The ball-shaped head of a service robot is made of two thin half shells, cut flat at each ear. This part covers the cut, clamps both halves to the frame within and carries a snap-on cap. Distances are from the head's centre, along the ear's axis.

- Ball radius 148 mm, cut flat at 137 mm; a 1.5 mm gap between the halves runs across the ear.
- Each half has a 7 mm thick tab bonded inside it at the ear, its outer face at 137 mm. The ring bears on both tabs, and two of its screws pass through each.
- Four M4 screws on a 40 mm square go inward into the frame; their heads must lie under the cap.
- Cap: 106 mm outside, 102 mm bore, with an inner bead of 100.6 mm diameter, 1.2 to 1.6 mm from its rim; the bead's back slopes out to the bore, which it meets 2.4 mm from the rim. It must pull off by hand, since the screws are reached through it.
- Visible, and wiped daily with disinfectant.
- 300 a year.

The cap needs a repeatable snap and the ring is in full view, so I injection-mould it in ABS. It is small enough for a modest mould, and the colour goes right through.

At 137 mm the ball's cut edge has a radius of √(148² − 137²) = 56 mm. The ring is 134 mm across and its rim reaches inward to 133.3 mm, where the ball's radius is 64 mm. It therefore laps over the edges of both halves and hides the gap. A 2.5 mm floor, sunk inside the ring, takes the four screws and leaves room for their heads under the cap.

The cap slides over a spigot of 100.3 mm. Slots free four curved arms from it, each 20 mm long with a 6 mm barb. The barbs stand 0.5 mm proud of the bead's radius, so the arms spring in by that much, even at the barb's near end, 14 mm from the arm's root: 1.5 × 2.1 × 0.5 / 14² = 0.8% strain, which ABS takes repeatedly. The slots run through to the back, so the core forms the barbs without slides.

The part in build123d (millimetres):

```python
"""Ear ring."""

import math
from build123d import *

SIDES = (1, -1)  # signs of the two sides of a middle line
CLEAR = {3: 3.4, 4: 4.5, 5: 5.5, 6: 6.6, 8: 9}
WALL = 2.5
HEAD_FLAT = 137
EAR_RING_D = 134
EAR_RING_T = 6
EAR_RIM = 133.3
EAR_D = 106
EAR_SCREWS = 40
CAP_WALL, CAP_BEAD, SNAP_ARM = 2, 0.7, (20, 6, 1.5)  # the arms that catch a cap: length, length of the barb, slot


def tan(degrees):
    return math.tan(math.radians(degrees))


def grid(dx, dy, cx=0, cy=0):
    return [(cx + sx * dx / 2, cy + sy * dy / 2) for sx in SIDES for sy in SIDES]


def rod(d, z0, z1, spots=((0, 0),), mode=Mode.ADD):
    with Locations(*[(x, y, (z0 + z1) / 2) for x, y in spots]):
        Cylinder(d / 2, abs(z1 - z0), mode=mode)


def bore(d, z0, z1, spots=((0, 0),)):
    rod(d, z0, z1, spots, Mode.SUBTRACT)


def outline(points, radii=0, plane=Plane.XY):
    """A polygon with rounded corners: one radius, or one for each corner."""
    with BuildSketch(plane) as sketch:
        with BuildLine():
            Polyline(*points, close=True)
        make_face()
        for point, r in zip(points, radii if isinstance(radii, (list, tuple)) else [radii] * len(points)):
            if r:
                fillet(sketch.vertices().sort_by_distance((*point, 0))[0], r)
    return sketch.sketch


def turned(points, radii=0):
    """A body of revolution about z from (radius, z)."""
    with BuildPart() as part:
        revolve(outline(points, radii, Plane.XZ), Axis.Z)
    return part.part


def spigot(d):
    """Radius of what a cap goes over."""
    return d / 2 - CAP_WALL - CAP_BEAD - 0.15


def barb(d, z):
    """Radius and z of a barb whose spigot begins at z."""
    r = spigot(d)
    return [(r - 0.5, z), (r, z), (r, z + 2.3), (r + 0.65, z + 2.3), (r + 0.65, z + 2.9), (r - 0.45, z + 4), (r - 0.5, z + 4)]


def quarters(profile, d, start, end):
    """Four like parts of a ring, from start to end as measured round the spigot."""
    start, end = (math.degrees(length / spigot(d)) for length in (start, end))
    with BuildPart() as part:
        for k in range(4):
            revolve(outline(profile, 0, Plane.XZ.rotated((0, 0, 90 * k + start))), Axis.Z, end - start)
    return part.part


ARM_RUN, BARB_RUN, TIP_RUN = (0, SNAP_ARM[0] + SNAP_ARM[2]), (SNAP_ARM[0] - SNAP_ARM[1], SNAP_ARM[0]), (SNAP_ARM[0], SNAP_ARM[0] + SNAP_ARM[2])
EAR_SPIGOT, EAR_TOP = spigot(EAR_D), HEAD_FLAT + EAR_RING_T


def ear_windows():
    """The slot outside each arm, through which the core also forms the barb."""
    ledge = barb(EAR_D, EAR_TOP)[2][1]
    slot = lambda top: [(EAR_SPIGOT, HEAD_FLAT), (EAR_SPIGOT, top), (EAR_SPIGOT + 1.5 - (top - HEAD_FLAT) * tan(2), top), (EAR_SPIGOT + 1.5, HEAD_FLAT)]
    with BuildPart() as windows:
        add(quarters(slot(EAR_TOP), EAR_D, *ARM_RUN))
        add(quarters(slot(ledge), EAR_D, *BARB_RUN))
    return windows.part


def ear_ring_body():
    """The ring's outside: a crowned bezel round a spigot, with a sunk floor. Slots free four curved arms of the spigot."""
    r, inner, floor = EAR_RING_D / 2, EAR_D / 2 - 2 * CAP_WALL - 1, HEAD_FLAT + WALL
    with BuildPart() as body:
        add(turned([(0, EAR_RIM), (r, EAR_RIM), (r - 0.05, EAR_RIM + 1.5), (r - 8, EAR_TOP), (EAR_SPIGOT, EAR_TOP), (EAR_SPIGOT - 0.1, EAR_TOP + 4), (inner + 0.2, EAR_TOP + 4), (inner, floor), (0, floor)],
                   [0, 0, 0, 6, 0, 0, 0, 1, 0]))
        add(quarters([(inner - 1.3, HEAD_FLAT), (inner - 0.07, HEAD_FLAT), (inner + 0.04, floor + 1.5), (inner - 1.45, floor + 1.5)], EAR_D, *ARM_RUN), mode=Mode.SUBTRACT)
        add(quarters([(inner - 1, HEAD_FLAT), (EAR_SPIGOT + 0.3, HEAD_FLAT), (EAR_SPIGOT + 0.5, EAR_TOP + 4), (inner - 1, EAR_TOP + 4)], EAR_D, *TIP_RUN), mode=Mode.SUBTRACT)
    return body.part


r, under, foot = EAR_RING_D / 2, EAR_TOP - WALL, EAR_D / 2 - CAP_WALL - 1
with BuildPart() as ring:
    add(ear_ring_body())
    add(quarters(barb(EAR_D, EAR_TOP), EAR_D, *BARB_RUN))
    add(ear_windows(), mode=Mode.SUBTRACT)
    add(turned([(0, EAR_RIM), (r - 2, EAR_RIM), (r - 9.2, under), (foot + 0.2, under), (foot, HEAD_FLAT), (0, HEAD_FLAT)], [0, 0, 3.5, 1, 0, 0]), mode=Mode.SUBTRACT)
    bore(CLEAR[4], HEAD_FLAT, HEAD_FLAT + WALL, grid(EAR_SCREWS, EAR_SCREWS))

result = ring.part
```
